Three motors in a robot's elbow need a light cover that a fitter can lift off, 1,200 a year, against flour dust and knocks. It closes a flat rim, 14 mm wide along the sides, 25 at the front and at least 28 at the rear, described by u down its slope and v across: u −144 to 272, v −104 to 150, with the rear corners cut off; M5 threads wait at u −48, 60 and 162 on v −96 and 142, at u −130 on v −55, 25 and 105, and at (215, −64), (259, 0) and (259, 75). The motors' upper rear corners stand 60 mm out of the rim's plane at u 2, between v −72 and 111, and plugs and cables stand up to 80 mm out between u 50 and 130.

A deep closed shape in these numbers suits injection moulding. ABS is tough enough for knocks and light to lift.

The cover is built of flat facets. Its ridge stands 109 to 112 mm out of the joint between u 53 and 116, over the plugs, and falls away to the front and rear. The side walls lean by at least 2.5°, and the screw holes run the same way, so the mould opens square to the joint without slides.

Walls and brim are 4 mm. The outer edges are rounded by 10 mm and the inner ones by 6, which keeps the wall even round the corners.

The brim stays about 2 mm inside the rim's sides. Its twelve holes are 6 mm for M5 screws with washers: a part 400 mm long shrinks and warms by more than a normal hole allows.

CAD program (build123d, mm):

```python
"""Elbow bonnet."""

import math
from dataclasses import dataclass, replace
from build123d import *

PITCH = {4: 0.7, 5: 0.8, 6: 1, 8: 1.25, 10: 1.5, 12: 1.75, 16: 2, 20: 2.5}  # ISO 261
CLEARANCE = {4: 4.5, 5: 5.5, 6: 6.6, 8: 9, 10: 11, 12: 13.5, 16: 17.5, 20: 22}  # ISO 273
COVER_CLEARANCE = {5: 6, 6: 7.5}  # under a washer, for the mouldings' scatter
COUNTERBORE = {4: 8, 5: 10, 6: 11, 8: 15, 10: 18, 12: 20, 16: 26, 20: 40}
CENTRE = (0, 0)
BEARING_GRIP = 0.0105  # pressed rings: journals k5 to m5, seats N7; the bearings have C3 play
BEARING_PLAY = 0.012  # sliding rings, so that no press force passes the balls: seats H7, journals g6
BOND_PLAY = 0.02  # rings that slide while a mesh is shimmed, and are then bonded with retaining compound


def polar(radius, angle, centre=CENTRE):
    return centre[0] + radius * math.cos(math.radians(angle)), centre[1] + radius * math.sin(math.radians(angle))


def box_of(u0, u1, v0, v1, radius=0):
    return [(u0, v0, radius), (u1, v0, radius), (u1, v1, radius), (u0, v1, radius)]


def square_of(side, radius, centre=CENTRE):
    return box_of(centre[0] - side / 2, centre[0] + side / 2, centre[1] - side / 2, centre[1] + side / 2, radius)


def grid_of(us, vs):
    return tuple((u, v) for u in us for v in vs)


@dataclass(frozen=True)
class Screws:
    """A pattern of cap screws: the heads bear at level seat, the thread begins at level face."""
    axis: str
    spots: tuple
    size: int
    length: int
    seat: float
    face: float
    countersunk: bool = False

    @property
    def way(self):
        return 1 if self.face > self.seat else -1

    @property
    def thread_end(self):
        return self.seat + self.way * math.ceil(self.length + 1.6 * PITCH[self.size])

    def on(self, axis, centre=CENTRE, level=0):
        """A unit's pattern in the frame of the link that carries the unit."""
        spots = tuple((u + centre[0], v + centre[1]) for u, v in self.spots)
        return replace(self, axis=axis, spots=spots, seat=self.seat + level, face=self.face + level)


@dataclass(frozen=True)
class Ring:
    """A bearing, seal or washer."""
    bore: float
    d: float
    width: float

    @property
    def journal(self):
        return self.bore + BEARING_GRIP

    @property
    def seat(self):
        return self.d - BEARING_GRIP

    @property
    def sliding_journal(self):
        return self.bore - BEARING_PLAY

    @property
    def sliding_seat(self):
        return self.d + BEARING_PLAY

    @property
    def bonded_journal(self):
        return self.bore - BOND_PLAY

    @property
    def bonded_seat(self):
        return self.d + BOND_PLAY


SMALL_WASHER = Ring(5.3, 10, 1)
COVER_WALL = 4
RIM_HEIGHT, RIM_SLOPE = 215, 35  # the cover's joint crosses x = 0 at this height
BONNET_BRIM = [(-138, -102, 8), (183, -102, 20), (266, -30, 20), (266, 90, 20), (235, 148, 14), (-138, 148, 8)]
BONNET_SCREWS = Screws("z", grid_of((-48, 60, 162), (-96, 142)) + grid_of((-130,), (-55, 25, 105)) + ((215, -64), (259, 0), (259, 75)),
                       5, 12, COVER_WALL + SMALL_WASHER.width, 0)
BONNET_FACETS = [((0, 0, 276), (100, 0, 276), (0, 100, 276)), ((108, 0, 276), (108, 100, 276), (158, 0, 238)),
                 ((158, 0, 238), (158, 100, 238), (204, 0, 72)), ((0, -88, 215), (200, -88, 75), (108, -83, 276)),
                 ((0, 134, 215), (200, 134, 75), (108, 127, 276)), ((104, -88, 142), (204, -18, 72), (158, -64, 238)),
                 ((164, 134, 100), (204, 86, 72), (158, 110, 238))]
CUTS = []  # the machined features of the pieces built so far, for their programs


def note(kind, **sizes):
    CUTS.append({"kind": kind, **sizes})


def point(axis, spot, level):
    u, v = spot[:2]
    return Vector({"x": (level, u, v), "y": (u, level, v), "z": (u, v, level)}[axis])


def across(axis, level):
    return {"x": Plane.YZ.offset(level), "y": Plane.XZ.offset(-level), "z": Plane.XY.offset(level)}[axis]


def place(axis, spot=CENTRE, level=0, way=1, turn=0):
    """Stands a piece on a spot, with its z along the axis (way -1: against it) and its x at an angle."""
    return Plane(point(axis, spot, level), point(axis, polar(1, turn), 0), point(axis, CENTRE, way)).location


def neighbours(corners):
    """Each corner with its radius and the directions to the corners before and after it."""
    spots = [Vector(c[:2]) for c in corners]
    return [(p, c[2] if len(c) > 2 else 0, (spots[k - 1] - p).normalized(), (spots[(k + 1) % len(spots)] - p).normalized())
            for k, (p, c) in enumerate(zip(spots, corners))]


def sketch(plane, corners):
    turns = []
    for p, radius, back, ahead in neighbours(corners):
        half = math.radians(back.get_angle(ahead)) / 2
        reach = radius / math.tan(half)
        crown = p + (back + ahead).normalized() * (radius / math.sin(half) - radius) if radius else None
        turns.append((p + back * reach, crown, p + ahead * reach))
    with BuildSketch(plane) as drawn:
        with BuildLine():
            for k, (start, crown, end) in enumerate(turns):
                Line(turns[k - 1][2], start)
                if crown is not None:
                    ThreePointArc(start, crown, end)
        make_face()
    return drawn.sketch.face()


def prism(axis, corners, start, end, mode=Mode.ADD):
    extrude(sketch(across(axis, start), corners), abs(end - start), dir=point(axis, CENTRE, end - start).normalized(), mode=mode)


def revolved(axis, spot, profile, mode=Mode.ADD):
    """A profile of (radius, level) corners, turned about the axis through a spot."""
    origin, along, out = point(axis, spot, 0), point(axis, CENTRE, 1), point(axis, (1, 0), 0)
    revolve(sketch(Plane(origin, out, out.cross(along)), profile), Axis(origin, along), mode=mode)


def blended(cover, axis, level, radius):
    """Rounds the corner in which a cover's wall stands on its brim."""
    brim = max((face for face in cover.faces().filter_by(across(axis, level)) if abs(across(axis, level).to_local_coords(face.center()).Z) < 0.01),
               key=lambda face: face.area)
    fillet([edge for edge in brim.edges() if cover.part.distance_to(edge.position_at(0.5) + point(axis, CENTRE, 1)) < 0.9], radius)


def sunk(axis, spots, profile):
    """Cuts the same round recess at each spot."""
    with BuildPart() as recess:
        revolved("z", CENTRE, profile)
    with Locations(*[place(axis, spot) for spot in spots]):
        add(recess.part, mode=Mode.SUBTRACT)


def drilled(axis, spots, d, start, end, kind="drill"):
    sunk(axis, spots, [(0, start), (d / 2, start), (d / 2, end), (0, end)])
    note(kind, axis=axis, spots=spots, d=d, start=start, end=end)


def cleared(screws, sunk_from=None, to=None, holes=CLEARANCE):
    """Clearance holes for a pattern, counterbored or spot-faced from a level."""
    if sunk_from is not None:
        drilled(screws.axis, screws.spots, COUNTERBORE[screws.size], sunk_from, screws.seat, "sink")
    drilled(screws.axis, screws.spots, holes[screws.size], screws.seat, screws.face if to is None else to)


RIM = Plane((0, 0, RIM_HEIGHT), point("y", polar(1, -RIM_SLOPE), 0), point("y", polar(1, 90 - RIM_SLOPE), 0))


def bonnet_shell(wall):
    with BuildPart() as shell:
        prism("z", square_of(900, 0), -20, 200)
        for corners in BONNET_FACETS:
            a, b, c = [RIM.to_local_coords(Vector(p)) for p in corners]
            normal = (b - a).cross(c - a).normalized()
            split(bisect_by=Plane(a, z_dir=normal * math.copysign(1, normal.Z)).offset(-wall), keep=Keep.BOTTOM)
        fillet([e for e in shell.edges() if e.center().Z > -19], 10 - wall)
        split(bisect_by=Plane.XY)
    return shell.part


with BuildPart() as bonnet:
    prism("z", BONNET_BRIM, 0, COVER_WALL)
    add(bonnet_shell(0))
    blended(bonnet, "z", COVER_WALL, COVER_WALL / 2)
    add(bonnet_shell(COVER_WALL), mode=Mode.SUBTRACT)
    cleared(BONNET_SCREWS, holes=COVER_CLEARANCE)

result = bonnet.part
```
